This tray is the floor of a benchtop plasma cleaner's cabinet. It carries the vacuum chamber and joins the front and rear panels. In mm: x from the middle, y back from the front panel's face, z from the bench.

- Underside z 19, on rubber feet with M6 studs: x ±188, y 80, 540.
- Chamber, underside z 52, on its own feet: M6 from above, x ±188, y 50, 185, 320.
- Front panel, inner face y 1.5: M4 studs, x ±182, z 37.
- Rear panel, inner face y 608.5: M4 screws, x ±60, ±190, z 37.
- Gas bracket, M4 from above: x 49, 161, y 460, 520. Pipe saddle, M4: x ±20, y 565.
- Deck pillars, M6 from below: x ±205, y 585.
- Room: 453.6 wide; a pump pipe crosses the rear edge at z 53.5.
- The machine weighs 70 kg. Indoors; 150 a year.

Seventy kilograms stand on four feet, and two panels need upright faces to screw to. A tray folded from 2 mm galvanised steel gives both, and needs no paint indoors. It is laser cut and bent, since 150 a year would not repay a press tool.

The chamber's screws lie in line with the feet, so its weight runs along the sides and hardly bends the floor across. The side flanges stiffen that line. With half the machine at mid-span, one flange alone would see 343 N x 460 / 4 / (2 x 31² / 6) = 123 MPa. The real load is spread, and the floor helps.

The flanges are 31 mm high. Their tops lie at z 50, which is 2 mm under the chamber and 3.5 mm under the pump pipe. The corners stay open, so each flange folds freely.

Two millimetres would hold only two turns of an M6 thread. The threaded points are therefore 8.7 and 5.4 mm holes for clinch nuts.

The model, in CadQuery:

```python
"""Base; z = 0 is its underside, which lies 19 above the bench."""

import math

import cadquery as cq

X, Y, Z = cq.Vector(1, 0, 0), cq.Vector(0, 1, 0), cq.Vector(0, 0, 1)
BOTH = (-1, 1)
CLEARANCE = {3: 3.4, 4: 4.5, 5: 5.5, 6: 6.6}
CLINCH_HOLE = {4: 5.4, 6: 8.7}
CAB_D = 610
SKIN, SHEET = 1.5, 2  # panels, chassis; their inside bend radius is one thickness
REAR_IN = CAB_D - SKIN
TRAY_X = 226.5
BASE_Z, BASE_LIP, BASE_ROW = 19, 31, 37  # underside, flange, height of the panel fastenings
DECK_ROW = 405
FOOT_X, FOOT_YS = 188, (80, 540)
FEET = [(s * FOOT_X, y) for y in FOOT_YS for s in BOTH]
PILLARS = [(s * 205, 585) for s in BOTH]
FRONT_STUDS = [(s * 182, BASE_ROW) for s in BOTH] + [(x, DECK_ROW) for x in (-120, 0, 120)]  # the chamber's flange hides them
REAR_XS = (-190, -60, 60, 190)
ANGLE_Y = 185
ANGLE_BOLTS = (-135, 0, 135)
CHAMBER_BOLTS = [(s * FOOT_X, ANGLE_Y + y) for s in BOTH for y in ANGLE_BOLTS]
PORT_X = 105
SADDLE_Y, SADDLE_PITCH = 565, 40
MFC_Y = 490
BRACKET_SCREWS = [(i * 56, j * 30) for i in BOTH for j in BOTH]
BASE_NUTS = [(PORT_X + x, MFC_Y + y) for x, y in BRACKET_SCREWS] + [(s * SADDLE_PITCH / 2, SADDLE_Y) for s in BOTH]


def lip(middle, out, length, height, t):
    """A square flange; middle is halfway along the line where the flat's outer face ends, and height is measured from that face."""
    c = math.sqrt(0.5)
    return (
        cq.Workplane(cq.Plane(origin=middle, xDir=out, normal=out.cross(Z)))
        .moveTo(0, 0)
        .threePointArc((2 * t * c, 2 * t * (1 - c)), (2 * t, 2 * t))
        .lineTo(2 * t, height)
        .lineTo(t, height)
        .lineTo(t, 2 * t)
        .threePointArc((t * c, t * (2 - c)), (0, t))
        .close()
        .extrude(length / 2, both=True)
    )


def tray(height, tongue):
    """A floor with four upturned flanges; the front one reaches tongue to each side."""
    x, front, rear = TRAY_X - 2 * SHEET, SKIN + 2 * SHEET, REAR_IN - 2 * SHEET
    middle = (front + rear) / 2
    floor = cq.Workplane("XY", origin=(0, middle, 0)).rect(2 * x, rear - front).extrude(SHEET)
    for s in BOTH:
        floor = floor.union(lip((s * x, middle, 0), X * s, rear - front - 2, height, SHEET))
    return (
        floor
        .union(lip((0, front, 0), Y * -1, 2 * tongue, height, SHEET))
        .union(lip((0, rear, 0), Y, 2 * (x - 1), height, SHEET))
    )


base = (
    tray(BASE_LIP, TRAY_X - 2 * SHEET - 1)
    # floor
    .copyWorkplane(cq.Workplane("XY"))
    .pushPoints(FEET + CHAMBER_BOLTS).circle(CLINCH_HOLE[6] / 2).cutBlind(SHEET)
    .copyWorkplane(cq.Workplane("XY"))
    .pushPoints(BASE_NUTS).circle(CLINCH_HOLE[4] / 2).cutBlind(SHEET)
    .copyWorkplane(cq.Workplane("XY"))
    .pushPoints(PILLARS).circle(CLEARANCE[6] / 2).cutBlind(SHEET)
    # front flange
    .copyWorkplane(cq.Workplane("XZ", origin=(0, SKIN, 0)))
    .pushPoints([(x, z - BASE_Z) for x, z in FRONT_STUDS if z == BASE_ROW])
    .circle(CLEARANCE[4] / 2).cutBlind(-SHEET)
    # rear flange
    .copyWorkplane(cq.Workplane("XZ", origin=(0, REAR_IN, 0)))
    .pushPoints([(x, BASE_ROW - BASE_Z) for x in REAR_XS])
    .circle(CLINCH_HOLE[4] / 2).cutBlind(SHEET)
)

result = base
```
